A temperature dial on a tool's sheet steel panel needs a surround that frames it and carries the mark it is read against. Datum: the dial's spindle axis, at the panel's surface.

The panel has a 10 mm hole for the spindle. Two M4 screws, 14 mm to either side, go through your part and the panel into the thermostat, and hold all three together. The dial is 40 mm across and turns through 270 degrees. Its lower edge is 4 mm above the panel, and underneath it is hollow to 36 mm diameter. The mark belongs 100 degrees anticlockwise from the line of the screws, seen from above. On the side away from the mark, the panel's flat ends 24.1 mm from the spindle's axis, along a line parallel to that of the screws. There the sheet bends down with an outer radius of 2.4 mm.

The panel gets warm, about 55 C, and hands are dusty with rubber. 1,000 are needed a year.

The screw heads set the height. M4 button heads are 2.2 mm high, so on a 2 mm floor they end 4.2 mm above the panel, just inside the dial's hollow. They reach out to 17.8 mm, and the hollow begins at 18 mm.

Round the dial stands a rim, 4.5 mm high and 48 mm across. It rises 0.5 mm past the dial's lower edge and hides the gap under it, while at least 1.5 mm stays free all round for turning. The mark is a groove in the rim's top, 1.2 mm wide and 0.6 mm deep, so it can't rub off like print.

PA6 bears the warm panel and moulds in one piece. The rim is about 2 mm thick, like the floor, so it is moulded solid.

The panel sets the rim's width. At 48 mm across it reaches 24 mm from the axis and stays on the flat, which ends at 24.1 mm. A rim 53 mm across would reach 26.5 mm and hang 2.4 mm over the bend, with a gap under its edge where rubber dust gets in. Play in the screw holes can push the rim up to 0.4 mm onto the bend, but there the sheet has dropped by only 0.03 mm. The rim's top is 1.8 mm wide, so its outer edge is rounded by just 1 mm.

The part in CadQuery (millimetres):

```python
"""Bezel."""

import cadquery as cq

CLEAR = {3: 3.4, 4: 4.5, 5: 5.5, 6: 6.6}
STAT_SPAN = 28
DIAL_D = 40
BEZEL_D = 48  # keeps the rim on the panel's flat
BEZEL_H = 4.5
BEZEL_T = 2


def turned(profile):
    """The solid of revolution through (diameter, z) corners."""
    return (
        cq.Workplane("XZ")
        .polyline([(d / 2, z) for d, z in profile])
        .close()
        .revolve(360, (0, 0), (0, 1))
    )


bezel = turned([(10, 0), (BEZEL_D, 0), (BEZEL_D - 0.4, BEZEL_H), (DIAL_D + 4, BEZEL_H), (DIAL_D + 3, BEZEL_T), (10, BEZEL_T)])
bezel = bezel.faces(">Z").edges(cq.selectors.RadiusNthSelector(-1)).fillet(1)

screw_holes = (
    cq.Workplane("XY")
    .pushPoints([(-STAT_SPAN / 2, 0), (STAT_SPAN / 2, 0)])
    .circle(CLEAR[4] / 2)
    .extrude(BEZEL_H)
)
bezel = bezel.cut(screw_holes)

# the mark that the dial is read against
mark = (
    cq.Workplane("XY", origin=(DIAL_D / 2 + 1, 0, BEZEL_H - 0.6))
    .box(BEZEL_D / 2 - DIAL_D / 2 - 1, 1.2, 0.6, centered=(False, True, False))
    .rotate((0, 0, 0), (0, 0, 1), 100)
)
bezel = bezel.cut(mark)

result = bezel
```
